- A red warning light shines through the left shoulder of the raised plinth on a patrol robot's rear cover. This part is its window.
- Datum: where the plinth's flat top and sloping side would meet in a sharp edge, at the joint with the blue window behind.
- Plinth: 3 mm shell; side leans in 20 degrees from upright; the edge to the top is rounded 20 mm.
- Opening for both colours, seen from above: from 1 mm inboard to 27 mm outboard, 9 mm corner radii. The red share runs 152 mm forward from the datum.
- LED board: 70 x 27 mm, centred 76 mm forward and 40 mm down, its face 11.4 mm inboard.
- The part can only be fitted from inside the cover.
- The light should spread and the single LEDs should not stand out.
- Sun, rain, -20 to +40 C. No load but handling.
- 100 a year.

The window wraps a rounded shoulder and must pass light, so it is printed in red resin and polished on the outside. A clear coat there protects it from sunlight. At 100 a year this avoids an optical mould.

It is 5 mm thick. The outer 3 mm fill the plinth's wall flush, with 0.2 mm of play round the opening. Along the top edge and at the front end, the inner 2 mm spread into a flange 4 mm wide, which stops the part as it comes up from inside and gives the adhesive a face. There is no flange at the blue joint, where the two windows meet with 0.2 mm left on the red side. There is none along the lower edge either. Rain would get in through the 0.2 mm gap there and through the joint, which is 0.4 mm wide with the blue window's share, so both are filled with polyurethane adhesive. It is spread on the lower edge before the part goes in, and on the rear end before the blue window follows. Wherever the line isn't full, more is pressed in from outside and wiped flush.

Three rows of eight shallow cones stand 0.8 mm proud on the sloping side, at 16 mm pitch. They break up the light of the LEDs, which sit about 20 mm behind the inner face, but cover only about a quarter of the area in front of them. Through clear resin between the cones the single LEDs would still stand out, so the inner face is rubbed matt with 320 grit and left without clear coat. This scatters the light between the cones too, and costs a little of it.

The part in OpenSCAD (millimetres):

```openscad
// Left red beacon. x points forward, y outboard and z up, square to the plinth's top. The brief's datum is at (-296, 136, 160); the roof round the plinth is at z = 78.

$fn = 96;

WALL = 3;
ROOF_H = 78;
BEACON_R = 9;
PLINTH_H = 160;  // its top face
PLINTH_Y = 136;
PLINTH_LEAN = 20;  // sides, from upright
PLINTH_RUN = [-320, -120];  // a straight stretch of its side, longer than the beacon
BEACON_U = [-448, -296, -144];  // rear end, blue to red, front end
BEACON_Y = [135, 163];
PITCH = 16;  // lenslets
ROWS = [104, 118, 132];

// How far out the plinth's side is at height z, moved in by wall.
function side_y(z, wall = 0) =
    PLINTH_Y + (PLINTH_H - z) * tan(PLINTH_LEAN) - wall / cos(PLINTH_LEAN);

// The plinth's left half and the roof at its foot, in y and z, all moved in by wall.
module plinth_section(wall = 0) {
    top = PLINTH_H - wall;
    roof = ROOF_H - wall;
    shoulder_r = 20 - wall;
    foot_r = 6 + wall;
    offset(r = -foot_r) offset(delta = foot_r)
        offset(r = shoulder_r) offset(delta = -shoulder_r)
            polygon([
                [0, 0], [300, 0], [300, roof],
                [side_y(roof, wall), roof],
                [side_y(top, wall), top],
                [0, top]
            ]);
}

module plinth_body(wall = 0) {
    translate([PLINTH_RUN[0], 0, 0])
        rotate([90, 0, 90])
            linear_extrude(PLINTH_RUN[1] - PLINTH_RUN[0])
                plinth_section(wall);
}

// The window's outline, with rounded corners and grown all round, from start to end.
module beacon_window(start, end, grow) {
    translate([0, 0, start])
        linear_extrude(end - start)
            offset(r = BEACON_R + grow) offset(delta = -BEACON_R)
                translate([BEACON_U[0], BEACON_Y[0]])
                    square([BEACON_U[2] - BEACON_U[0], BEACON_Y[1] - BEACON_Y[0]]);
}

module lenslet() {
    cylinder(h = 1.6, r1 = 6, r2 = 2.5, center = true);
}

// A tinted piece of the plinth's shoulder with rows of lenslets. It goes in from below, up to its flange. Its inner face is rubbed matt; adhesive fills the lower gap and the joint.
module red_beacon_lens() {
    rear = BEACON_U[1] + 0.2;
    difference() {
        intersection() {
            union() {
                intersection() {
                    plinth_body();
                    beacon_window(ROOF_H + 0.5, 250, -0.2);
                }
                // flange
                intersection() {
                    plinth_body(WALL + 0.05);
                    beacon_window(ROOF_H + 12, 250, 4);
                }
            }
            translate([rear, 0, ROOF_H])
                cube([-rear, 200, 200 - ROOF_H]);
        }
        plinth_body(WALL + 2);
    }
    for (k = [1 : 8], h = ROWS)
        translate([BEACON_U[1] + PITCH * k, side_y(h), h])
            rotate([PLINTH_LEAN - 90, 0, 0])
                lenslet();
}

red_beacon_lens();
```
